This piece ends the right side beam of a belt printer and holds one end of the rear roller.

- Datum: middle of the beam's rear end face, 20 wide and 80 high; x rearward, z up. M5 threads, 15 deep, at z = ±30. The beam is a hollow profile: around z = 0 its end has an opening 16.4 wide and 5.4 high, growing to 12.6 at its middle.
- Roller stub: 15 diameter, axis at x = 10, z = 0, entering 14 deep from the inner side. It must not turn or creep out; it has a flat 6.5 from its axis, facing rearward.
- The belt pulls the stub forward with 200 N, 29.5 inward of the cap's inner face.
- A sloping gantry beam, 20 wide, leans forward at 45°. The upper half of its end, 20 long, starts at the beam's top rear edge (x = 0, z = 40) and rises rearward; it needs a seat there for about 20 N while the gantry is set on.
- The rear is exposed to hands. 1,500 a year.

The stub's seat must be square to the roller, so I mill the cap from 20 mm 6061 plate and ream the seat in the same set-up as the face that meets the beam. The seat is 15 across and 14.5 deep, blind, which leaves 5.5 mm outside it. Only 2.5 mm of metal lies in front of it, and the belt pulls that way. The beam's end backs it only at the seat's mouth, with a wall of 1.8 mm; further out the beam is hollow, and the 2.5 mm must bridge the opening. The stub presses forward about 2.5 deep in the seat and rearward about 11.8 deep, so the front takes 200 × (29.5 + 11.8)/9.3 = 890 N, over 7.5 mm of depth. For a strip clamped across 12.6 mm that is 890 × 12.6/8 = 1,400 N mm on 7.5 × 2.5²/6 = 7.8 mm³, or 180 MPa, against a yield of about 275: it holds the belt's pull. The set screw pushes the same way, so it is only nipped tight, and kept by thread lock.

The off-centre pull tries to tip the cap about its inner edge: 200 × 29.5/10 = 590 N, shared by two M5 screws on 8 mm floors. An M5 set screw enters from the rear, at the middle of the stub's depth, and bears on the flat.

A shoulder rises at 45° from the beam's top edge and carries 16.6 of the gantry beam's 20 mm. Below it, a 40 mm radius rounds off the end, 43.6 behind the beam. That rounds it in side view only: the edges along both sides of the end, and the shoulder's top corner, would stay sharp where hands reach, so they have a 0.5 mm chamfer. The edges that lie against the two beams stay square, and the screw holes' mouths are deburred.

CAD program (FreeCAD, mm):

```python
"""Rear cap right."""

import math
import FreeCAD as App
import Part
from FreeCAD import Vector

CLEARANCE = {2: 2.4, 2.5: 2.9, 3: 3.4, 4: 4.5, 5: 5.5}
HEAD_ROOM = {3: 6, 4: 7.5, 5: 9}
CELL = 20
BASE_L = 600
BASE_H = 80
CAP_SCREW_Z = 1.5 * CELL
REAR_CAP_L, REAR_CAP_SEAT, REAR_CAP_SWEEP = 43.6, 8, 40
REAR_CAP_CHAMFER = 0.5  # where hands reach
REAR_ROLLER = 610
BEARING_BORE = 15
STUB_DEPTH = 14
STUB_FLAT = 6.5
MINUS_X = Vector(-1, 0, 0)


def sin(degrees):
    return math.sin(math.radians(degrees))


def cos(degrees):
    return math.cos(math.radians(degrees))


def seated(at, along, size, depth, seat):
    return [Part.makeCylinder(HEAD_ROOM[size] / 2, seat, at, along),
            Part.makeCylinder(CLEARANCE[size] / 2, depth, at, along)]


def rear_cap_outline():
    """Its shoulder is square to the slope, and bears the sloping beam's end."""
    r, sweep = BASE_H / 2, REAR_CAP_SWEEP
    centre = REAR_CAP_L - r
    y = -CELL / 2
    start = Vector(centre, y, -r)
    leave = Vector(centre + r * cos(sweep), y, r * sin(sweep))
    run = (leave.x + r - leave.z) / (sin(sweep) + cos(sweep))
    top = leave + Vector(-run * sin(sweep), 0, run * cos(sweep))
    corner = Vector(0, y, r)
    # the shoulder's top corner
    top_chamfer = [top + (end - top).normalize() * REAR_CAP_CHAMFER for end in (leave, corner)]
    arc = Part.Arc(start, Vector(REAR_CAP_L, y, 0), leave).toShape()
    lines = Part.makePolygon([leave, *top_chamfer, corner, Vector(0, y, -r), start])
    return Part.Face(Part.Wire([arc, *lines.Edges]))


def rear_cap_holes(side):
    stub_x, screw_y = REAR_ROLLER - BASE_L, side * (STUB_DEPTH - CELL) / 2
    stub, inward = Vector(stub_x, -side * CELL / 2, 0), Vector(0, side, 0)
    sink = BEARING_BORE + 1
    holes = [Part.makeCylinder(BEARING_BORE / 2, STUB_DEPTH + 0.5, stub, inward),
             Part.makeCone(sink / 2, sink / 2 - 0.5, 0.5, stub, inward)]
    for z in (-CAP_SCREW_Z, CAP_SCREW_Z):
        holes += seated(Vector(REAR_CAP_L, 0, z), MINUS_X, 5, REAR_CAP_L, REAR_CAP_L - REAR_CAP_SEAT)
    holes += [Part.makeCylinder(6 / 2, 15, Vector(REAR_CAP_L, screw_y, 0), MINUS_X),
              Part.makeCylinder(5 / 2, REAR_CAP_L - 15 - stub_x - STUB_FLAT, Vector(REAR_CAP_L - 15, screw_y, 0), MINUS_X)]
    return holes


side = -1

cap = rear_cap_outline().extrude(Vector(0, CELL, 0))
# The edges along both sides, but for those that lie against the side beam and the sloping beam
edges = [e for e in cap.Edges
         if abs(e.CenterOfMass.y) > 1 and e.CenterOfMass.x > max(0, e.CenterOfMass.z - BASE_H / 2) + 0.1]
cap = cap.makeChamfer(REAR_CAP_CHAMFER, edges)
for hole in rear_cap_holes(side):
    cap = cap.cut(hole)

result = cap
Part.show(result)
```
